A drone's tubular leg is held in its socket by one bolt straight across. Something inside the tube has to stop that bolt from squeezing tube and socket flat.

- Tube: 30 mm outside, 1 mm wall.
- Bolt: M5, square to the tube's axis, tightened to 3 kN at most. It bears on 12 mm bosses outside the socket.
- It must stay in place when the bolt is taken out.
- Outdoor use, -20 to +50 C. It flies, so it should be light.
- Quantity: 480 a year.

A solid round plug fills the tube under the bolt. Phenolic laminate is stiff in compression and half as heavy as aluminium; the plug weighs about 11 g.

It is turned from rod to 27.8 mm, which leaves 0.2 mm in the 28 mm bore for the glue that holds it. The length is 14 mm, so it backs the whole 12 mm boss with 1 mm to spare at each end. With the load spread over the boss's area less the hole, 3,000 / 93 = 32 MPa, which the laminate carries easily.

A 5.1 mm hole crosses it at mid-length, drilled in a jig so that it lines up with the tube's own holes. One end is chamfered to start it in the tube.

CAD program (build123d, mm):

```python
"""Leg plug."""

from functools import cache
from build123d import *

TUBE_D = 30
LEAD_IN = 0.5
CROSS_HOLE = 5.1
PLUG_D, PLUG_L = 27.8, 14  # keeps the cross bolt from crushing leg and socket


def section(points, plane=Plane.XZ):
    """A closed outline; a third number rounds that corner."""
    with BuildSketch(plane) as sketch:
        Polygon(*[p[:2] for p in points], align=None)
        for u, v, *radius in points:
            if radius:
                fillet(sketch.vertices().sort_by_distance((u, v, 0))[0], radius[0])
    return sketch.sketch


PLUG_OUTLINE = [(0, PLUG_L), (PLUG_D / 2 - LEAD_IN, PLUG_L), (PLUG_D / 2, PLUG_L - LEAD_IN), (PLUG_D / 2, 0), (0, 0)]


@cache
def make_leg_plug():
    with BuildPart() as plug:
        revolve(section(PLUG_OUTLINE), Axis.Z)
        with Locations((0, 0, PLUG_L / 2)):
            Cylinder(CROSS_HOLE / 2, TUBE_D, rotation=(0, 90, 0), mode=Mode.SUBTRACT)
    return plug.part


result = make_leg_plug()
```
